An alternator's rotor has two field coils and two metal bays; each coil has one side in each bay and must be insulated from both, which makes 40,000 liners a year. Measured from the shaft's axis, a bay has a flat floor 38 mm out and 76 wide, side walls that run outward to 56.2, and there a lip that turns in by 6 on each side; it is 205.9 long, the lips stop 7.9 short of each end, and beyond the ends a plastic former continues the floor. At most 0.8 mm may be lost between iron and copper, the rotor turns at 3600 rpm, its winding reaches class H temperatures, and the field is fed from a rectified 150 V supply.

The liner has to survive winding tension, heat and spin more than voltage. Aramid paper of 0.5 mm stands class H heat, resists the edges of the iron, and stays within the 0.8 allowed.

One sheet covers the whole bay: lip, wall, floor, wall, lip. With no joint at a corner, a wire pressed into it can't find the iron. The outer folds of 6 line the undersides of the lips, so that the insulation doesn't end at the coil's outer corners.

Lengthwise the sheet runs 4 past the metal at both ends and lies on the formers. The leak path at the joint between iron and plastic is then longer, and the first turns can't slip into it.

It is cut flat on steel rules and folded hot over a form with inside radii of 0.5, so that it sits in the bay's corners. Resin later bonds it to coil and core.

CAD program (OpenSCAD, mm):

```openscad
// Pole liner. Lines a coil bay from lip to lip, and laps the formers.

$fn = 96;

CORE_X = [-320, -130];
POLE_W = 76;
SHOE_Z = 38;
POLE_LINER = 0.5;
COIL_BUILD = 15;
LINER_LAP = 4;
DAMPER_T = 7.94;
POLE_X = [CORE_X[0] - DAMPER_T, CORE_X[1] + DAMPER_T];
WEDGE_LIP = 32;
LIP_GAP = 2.7;
COIL_SIDE = POLE_W / 2 + POLE_LINER + COIL_BUILD;

lip = COIL_SIDE + LIP_GAP;
bend_r = 0.5;  // inside the bends
eps = 0.01;

// A rectangle from corner to corner, its corners rounded by r.
module rounded(low, high, r) {
    offset(r = r)
        translate(low + [r, r])
            square(high - low - 2 * [r, r]);
}

// The section of the bent sheet, (y, z).
module section() {
    low = [POLE_W / 2, -SHOE_Z];
    high = [lip, SHOE_Z];
    t = [POLE_LINER, POLE_LINER];

    difference() {
        rounded(low, high, bend_r + POLE_LINER);
        rounded(low + t, high - t, bend_r);
        // the mouth between the lips
        translate([lip - POLE_LINER - eps, -WEDGE_LIP])
            square([POLE_LINER + 2 * eps, 2 * WEDGE_LIP]);
    }
}

translate([POLE_X[0] - LINER_LAP, 0, 0])
    rotate([90, 0, 90])
        linear_extrude(height = POLE_X[1] - POLE_X[0] + 2 * LINER_LAP)
            section();
```
